Four legs carry a small games table of 4.7 kg, which makes 200,000 legs a year. Each is clamped against the inner face of a 12 mm side wall by two M6 bolts, 53 mm apart on a level line 116 mm above the tabletop; the wall's lower edge is 18 mm below that line. Above, the playing field's underside is 18 mm over the bolt line, and a cross wall stands 32 mm outboard of the outer bolt. When a child leans on the end of the table, 246 N comes down on one leg, 15 mm outboard of the outer bolt, and the table must not tip.

The foot has to reach beyond the line of the load, so the outer edge runs straight down 19 mm outboard of the outer bolt. That leaves 4 mm in hand against tipping, and 13 mm to the cross wall.

The leg is a flat board of 12 mm MDF, faced on both sides. With the load 68 mm from the inner bolt, the outer one carries 246 × 68 / 53 = 316 N, or 4.4 MPa on 6 × 12 mm of board.

The head is 92 mm wide and ends 17 mm above the bolts, 1 mm under the field. Below the side wall, the inner edge tapers to a foot 57 mm wide, which saves weight where no bolt needs the width.

Two plain 6.6 mm through holes and two good faces let one routed piece serve all four corners, simply turned over.

The model, in CadQuery:

```python
"""Leg, lying flat: x runs inboard from its outer edge, and y up from the tabletop.

LEG_X and BOLT_XS are measured from the middle of the table's length.
"""

import cadquery as cq

SIDE_Z = 98
LEG_X, LEG_TOP_W, LEG_FOOT_W, LEG_T = 267, 92, 57, 12
LEG_H = 133
BOLT_XS, BOLT_Z = (195, 248), 116
CLEAR_D = 6.6
LEG_HOLES = [(LEG_X - x, BOLT_Z) for x in BOLT_XS]
LEG_OUTLINE = [(0, 0), (LEG_FOOT_W, 0), (LEG_TOP_W, SIDE_Z), (LEG_TOP_W, LEG_H), (0, LEG_H)]

leg = (
    cq.Workplane("XY")
    .polyline(LEG_OUTLINE)
    .close()
    .extrude(LEG_T / 2, both=True)
    .faces(">Z")
    .workplane(origin=(0, 0, 0))
    .pushPoints(LEG_HOLES)
    .hole(CLEAR_D)
)

result = leg
```
